We need the top shell of a survey drone's left outer wing, 120 a year. With x from the aircraft's centreline and y aft, the wing's edges are at y −232 and 252 at x 327, −194 and 192 at x 480, −110 and 144 at x 760, 41 and 245 at x 1250, and 147 and 297 at x 1500. Its depth there is 60, 47, 29, 22 and 15 mm. With z up from the front booms' axis, the front edge lies there at z 13, 7, −5, −25 and −37, and the rear edge at z −26, −25, −22, −32 and −37. A separate tip begins at x 1502. Round boom sockets, 39.6 mm across, break through at x 480, in front at z 0 and behind at z −26. An elevon hinges on a line from (760, 87) to (1500, 251). Ribs leave bays of up to 94 mm, but 124 mm at the root and 155 mm at the tip. Air load reaches 590 N/m² at 4 g.

The ribs give the wing its shape, so the shell can be thin as long as it keeps its curve between them. In a 94 mm bay, 590 N/m² on flat 0.9 mm polycarbonate gives about 3 MPa and 0.9 mm of bow, and the curve reduces that. The whole shell weighs about 0.3 kg.

It is vacuum-formed in one length of 1,175 mm and trimmed on a router, so there is no joint across the span. Its front edge is trimmed to a small flat, where it meets the lower shell.

Both boom sockets get notches that are open to the wing's edge, with 0.6 mm of play. The shell can thus be lowered on last. Over the elevon it ends 5 mm ahead of the hinge line, which leaves the surface free to swing.

The 155 mm bay at the tip is the softest place and the one to watch.

The part in CadQuery (millimetres):

```python
"""Port upper skin."""

import math
import cadquery as cq

STATIONS = [(0, -268, 322, 20, -28, 81), (160, -260, 305, 18, -27, 74), (327, -232, 252, 13, -26, 60), (480, -194, 192, 7, -25, 47),
            (620, -152, 149, 1, -23, 35), (760, -110, 144, -5, -22, 29), (1000, -36, 194, -15, -27, 25), (1250, 41, 245, -25, -32, 22),
            (1380, 85, 272, -31, -35, 19), (1500, 147, 297, -37, -37, 15), (1600, 206, 303, -42, -41, 10)]
CAMBER, REFLEX = 0.015, 0.85  # of the chord; the mean line turns up again behind REFLEX
SKIN = 0.9
BOND = 0.15  # glue line
JOINT_X, TIP_X = 327, 1502  # where the outer wings part, and where their tips begin
RIB = 3
BOOM_X = 480
REAR_Z = -26
ROOT_D = 39.6
FRONT_MOUTH, FRONT_SEAT, FRONT_FADE = -299, -140, -104
REAR_MOUTH, REAR_SEAT, REAR_TIP = 305, 125, 42
ELEVON_RIB_X = 754
HINGE_ENDS = ((760, 87), (1500, 251))  # in plan
COVE_LIP = 5
UP, DOWN = 1, -1


def steps(a, b, n):
    return [a + (b - a) * k / n for k in range(n + 1)]


def station(x):
    """Edges and thickness at x, on smooth curves through the stations."""
    x, rows = abs(x), STATIONS
    k = min(sum(r[0] <= x for r in rows) - 1, len(rows) - 2)

    def rate(i, j):
        near = [(rows[m + 1][j] - rows[m][j]) / (rows[m + 1][0] - rows[m][0]) for m in (i - 1, i) if m < len(rows) - 1]
        return sum(near) / len(near) if i else 0

    h = rows[k + 1][0] - rows[k][0]
    t = (x - rows[k][0]) / h
    return [(1 + 2 * t) * (1 - t) ** 2 * rows[k][j] + t * (1 - t) ** 2 * h * rate(k, j)
            + t * t * (3 - 2 * t) * rows[k + 1][j] + t * t * (t - 1) * h * rate(k + 1, j) for j in range(1, 6)]


def airfoil(s):
    """Half thickness of a NACA four-digit section of thickness 1, at s squared of the chord."""
    return 5 * (0.2969 * s - 0.126 * s ** 2 - 0.3516 * s ** 4 + 0.2843 * s ** 6 - 0.1036 * s ** 8)


def inner(x, s, side):
    """The point of a skin's inner face at s squared of the chord."""
    front, back, z_front, z_back, thick = station(x)
    chord, u = back - front - SKIN, s * s
    mean = z_front + (z_back - z_front) * u + 8.5 * CAMBER * chord * u * (1 - u) * (REFLEX - u)
    return cq.Vector(x, front + SKIN + chord * u, mean + side * (airfoil(s) * (thick - 2 * SKIN - BOND) + BOND / 2))


def normal(x, s, side):
    spanwise = inner(x + 0.5, s, side) - inner(x - 0.5, s, side)
    return spanwise.cross(inner(x, s + 1e-4, side) - inner(x, s - 1e-4, side)).normalized() * side


def outer(x, s, side, depth):
    n = normal(x, s, side)
    return inner(x, s, side) + cq.Vector(0, n.y, n.z) * (depth / (1 - n.x ** 2))


def chord_root(x, y):
    front, back = station(x)[:2]
    return math.sqrt(min(max((y - front - SKIN) / (back - front - SKIN), 1e-6), 1))


def height(x, y, side, depth=0.0):
    """z of the face that lies depth outside a skin's inner face."""
    s = chord_root(x, y)
    return inner(x, s, side).z + (depth / normal(x, s, side).z if depth else 0)


def trimmed_nose(x, side):
    """Where a skin's outer face meets the land that trimming leaves on its leading edge."""
    low, high, edge = 0, 0.2, inner(x, 0, side).z
    for _ in range(20):
        s = (low + high) / 2
        low, high = (s, high) if side * (outer(x, s, side, SKIN).z - edge) < SKIN else (low, s)
    return low


CHORDWISE = steps(0, 1, 20)
WING_XS = steps(JOINT_X + 0.2, TIP_X, 40)


def skin_section(x, side):
    room = [inner(x, s, side) for s in CHORDWISE]
    face = [outer(x, s, side, SKIN) for s in steps(trimmed_nose(x, side), 1, len(CHORDWISE) - 1)]
    face[-1] = cq.Vector(x, room[-1].y, face[-1].z)
    corner = cq.Vector(x, face[0].y, room[0].z)
    return cq.Wire.assembleEdges([
        cq.Edge.makeSpline(room, parameters=CHORDWISE),
        cq.Edge.makeLine(room[-1], face[-1]),
        cq.Edge.makeSpline(face[::-1], parameters=CHORDWISE),
        cq.Edge.makeLine(face[0], corner),
        cq.Edge.makeLine(corner, room[0]),
    ])


def shell(xs, side):
    return cq.Solid.makeLoft([skin_section(x, side) for x in xs])


def boom_opening(x, z, radius, side, edge, reach):
    """The notch where a round root, radius(y), passes through a skin; it is open toward y = edge."""
    play, widest, points = 0.6, radius(edge), []
    for angle in (-80, -62, -42, -21, 0, 21, 42, 62, 80):
        d = (widest + play) * math.sin(math.radians(angle))

        def clear(y):
            return min(math.hypot(d, height(x + d, y, side, depth) - z) for depth in (0, SKIN)) - radius(y) - play

        front, back = station(x + d)[:2]
        ys = [y for y in steps(reach, min(max(edge, front + 2), back), 240)]
        end = next((k for k, y in enumerate(ys) if clear(y) < 0), None)
        y = min(ys, key=clear) if end is None else ys[max(end - 1, 0)]
        points.append((x + (math.copysign(widest + play, d) if abs(angle) == 80 else d), y))
    return (
        cq.Workplane("XY")
        .moveTo(*points[0])
        .spline(points[1:], includeCurrent=True)
        .lineTo(points[-1][0], edge)
        .lineTo(points[0][0], edge)
        .close()
        .extrude(100, both=True)
    )


def front_root_radius(y):
    return ROOT_D / 2 - 4.5 * max((y - FRONT_SEAT) / (FRONT_FADE - FRONT_SEAT), 0) ** 2


def rear_root_radius(y):
    return 2 + (ROOT_D / 2 - 2) * (1 - min(max((REAR_SEAT - 5 - y) / (REAR_SEAT - 5 - REAR_TIP), 0), 1) ** 2) - 3 * max(REAR_TIP - y, 0)


def mean_point(x, y):
    return cq.Vector(x, y, (height(x, y, UP) + height(x, y, DOWN)) / 2)


HINGE_ROOT, HINGE_TIP = (mean_point(*end) for end in HINGE_ENDS)
HINGE_AXIS = (HINGE_TIP - HINGE_ROOT).normalized()
HINGE_AFT = cq.Vector(0, 0, 1).cross(HINGE_AXIS).normalized()


def hinge_at(x, ahead=0.0):
    """The point at x of a line that runs ahead of the hinge."""
    start = HINGE_ROOT - HINGE_AFT * ahead
    return start + HINGE_AXIS * ((x - start.x) / HINGE_AXIS.x)


def elevon_opening():
    a, b = hinge_at(ELEVON_RIB_X + RIB + 0.5, COVE_LIP), hinge_at(TIP_X + 10, COVE_LIP)
    return (
        cq.Workplane("XY")
        .polyline([(a.x, a.y), (b.x, b.y), (b.x, 350), (a.x, 350)])
        .close()
        .extrude(100, both=True)
    )


def make_port_upper_skin():
    return (
        cq.Workplane(obj=shell(WING_XS, UP))
        .cut(boom_opening(BOOM_X, 0, front_root_radius, UP, FRONT_MOUTH, FRONT_FADE + 2))
        .cut(boom_opening(BOOM_X, REAR_Z, rear_root_radius, UP, REAR_MOUTH, REAR_TIP - 5))
        .cut(elevon_opening())
    )


result = make_port_upper_skin()
```
